A removable dust bin stands on ribs of the chassis and reaches over a fan housing, and clean air passes down from one into the other. The joint has to seal each time the bin is put back.
- Lower face: flat, with a mouth of 39 x 10.2 mm. The flat reaches 6 mm past the mouth at each end, 5 mm in front and 8.5 mm behind.
- Upper face: flat, with an opening of the same size straight above. It ends 5.2 mm behind the opening.
- Gap with the bin seated: 2.9 mm.
- The bin moves straight up and down.
- Suction in the joint: 1,200 Pa.
- A magnetic lid holds the bin down with 17 N in all; the seal may use no more than 5 N of that.
- The seal stays on the fan housing when the bin is out.
- 60,000 a year.

The lid's magnets set the limit, so the foam must be soft and the frame narrow. The seal is cut from 4 mm sheet with an adhesive back, on a steel-rule die. It is stuck to the fan housing, so it stays there when the bin is lifted out.

In the 2.9 mm gap it is squeezed by 1.1 mm, or 27 percent, enough to follow two moulded faces that are not quite parallel. The frame is 50.6 x 20.2 mm outside with a 39 x 10.2 opening, which leaves 5.8 mm of foam at the ends and 5 mm along the sides. That fills the land in front and stays just inside the upper face behind.

Its area is about 610 mm². Soft foam at this squeeze gives about 4 kPa, so it pushes up with about 2.5 N, half the allowance. The opening matches both mouths, so no edge stands in the air. Corners are rounded, 4 mm outside and 2 mm inside.

The part in build123d (millimetres):

```python
"""Fan seal. Soft foam, squeezed by 27 percent under the dust bin with about 2.5 N.
The origin is level with its underside, 22.7 in front of the middle of the opening; the front is toward -y."""

from build123d import *

OUTLET = (-19.5, 19.5, 17.6, 27.8)
ORIGIN = [(0, 0)]


def rectangle(x0, x1, y0, y1, r=0.0, places=ORIGIN):
    with BuildSketch() as shape:
        with Locations(*places), Locations(((x0 + x1) / 2, (y0 + y1) / 2)):
            RectangleRounded(x1 - x0, y1 - y0, r) if r > 0 else Rectangle(x1 - x0, y1 - y0)
    return shape.sketch


def prism(sketch, z0, z1, draft=0.0, at=None):
    """The sketch drawn from z0 to z1, narrowing that way by the draft; it has its own size at height `at`, or at z0."""
    solids = [Solid.extrude(Pos(Z=z0) * face, (0, 0, z1 - z0)) for face in sketch.faces()]
    if draft:
        neutral = Plane((0, 0, z0 if at is None else at), z_dir=(0, 0, z1 - z0))
        solids = [s.draft([f for f in s.faces() if f.bounding_box().size.Z > 0.01], neutral, draft) for s in solids]
    return solids


def pad(sketch, z0, z1, draft=0.0, at=None, mode=Mode.ADD, frames=(Location(),)):
    add([frame * solid for solid in prism(sketch, z0, z1, draft, at) for frame in frames], mode=mode)


SEAL_T = 4


def seal_outline():
    x0, x1, y0, y1 = OUTLET
    return rectangle(x0 - 5.8, x1 + 5.8, y0 - 5, y1 + 5, 4) - rectangle(*OUTLET, 2)


with BuildPart() as seal:
    pad(seal_outline(), 0, SEAL_T)

result = seal.part
```
